A bar stool has a soft foam seat with a low back, moulded in one. Inside it goes a stiff core that carries the sitter.

- Datum: the middle of the seat's underside; x toward the back, z up.
- The core rests on four M6 threaded bosses, 12 mm high and 12 mm across, at x = ±60, y = ±80 mm. They are welded to its underside, and the rear pair hold it down when the sitter leans forward.
- The seat is 384 x 410 mm. Its top is at z = 26 mm in the middle and 34 mm near the rim; the back rises a further 160 mm.
- 1100 N of sitter, centred up to 50 mm in front of the front bosses.
- 200 N backward on the backrest, 100 mm above the datum.
- Foam must surround the core and not slip on it.
- The foam is poured round it in a closed mould.
- 1200 a year.

There are only 14 mm between the bosses and the seat's surface, so the core has to be thin. S235 sheet, 3 mm thick, leaves 11 mm of foam over it. It is laser cut, folded once, welded to its bosses and coated.

The flat part is 315 mm wide, near the seat's edges, so that no one sits on foam alone. Of the sitter's 55 N m, 32 reach the foam holes: 32,000 / 213 mm³ = 150 MPa. Behind, a tongue 150 mm wide turns up at 66° for 115 mm to stiffen the back. At its root 200 N gives 200 x 88 / 225 = 78 MPa. Both are below the 235 MPa yield.

Three 60 mm holes, in the middle and 105 mm to each side, let the foam flow through and lock the two faces together. They stay clear of the bosses. The outline's front corners have a 90 mm radius, to follow the rounded seat.

The part in build123d (millimetres):

```python
"""Seat insert. Carries the sitter: it lies in the seat out to its edges, and runs up the back."""

from math import cos, radians, sin, tan
from build123d import *

PLATE = 3
SEAT_Y = 205
SEAT_RISE = 160
INSERT_Z = 12
INSERT_BEND = 112
INSERT_LEAN = 66
INSERT_BACK = 115
INSERT_PLAN = [(-165, 160, 90), (25, 155, 40), (100, 90, 6), (100, 75), (200, 75)]  # half of it
CUT, CENTRE = Mode.SUBTRACT, [(0, 0)]


def across(axis, at):
    return {"x": Plane.YZ, "y": Plane.ZX, "z": Plane.XY}[axis].offset(at)


def spot(axis, point):
    return (point[1], point[0]) if axis == "y" else (point[0], point[1])


def outline(axis, at, points):
    """A polygon; a third number at a point is the radius of that corner."""
    with BuildSketch(across(axis, at)) as sketch:
        corners = [spot(axis, p) for p in points]
        turn = sum(a[0] * b[1] - a[1] * b[0] for a, b in zip(corners, corners[1:] + corners[:1]))
        Polygon(*corners[::1 if turn > 0 else -1], align=None)
        for p in points:
            if len(p) > 2 and p[2]:
                fillet(sketch.vertices().sort_by_distance((*spot(axis, p), 0))[0], p[2])
    return sketch.sketch


def discs(axis, at, d, places=CENTRE, bore=0):
    with BuildSketch(across(axis, at)) as sketch:
        with Locations(*[spot(axis, p) for p in places]):
            Circle(d / 2)
            if bore:
                Circle(bore / 2, mode=CUT)
    return sketch.sketch


with BuildPart() as insert:
    lean, front = radians(INSERT_LEAN), INSERT_PLAN[0][0]
    x, z = INSERT_BEND + INSERT_BACK * cos(lean), INSERT_Z + INSERT_BACK * sin(lean)
    section = [(front, INSERT_Z), (INSERT_BEND, INSERT_Z, 2 * PLATE), (x, z), (x - PLATE * sin(lean), z + PLATE * cos(lean)), (INSERT_BEND - PLATE * tan(lean / 2), INSERT_Z + PLATE, PLATE), (front, INSERT_Z + PLATE)]
    extrude(outline("y", -SEAT_Y, section), 2 * SEAT_Y)
    extrude(outline("z", 0, INSERT_PLAN + [(u, -v, *r) for u, v, *r in INSERT_PLAN[::-1]]), SEAT_RISE, mode=Mode.INTERSECT)
    extrude(discs("z", INSERT_Z, 60, [(0, 0), (0, -105), (0, 105)]), PLATE, mode=CUT)  # the foam keys through these

result = insert.part
```
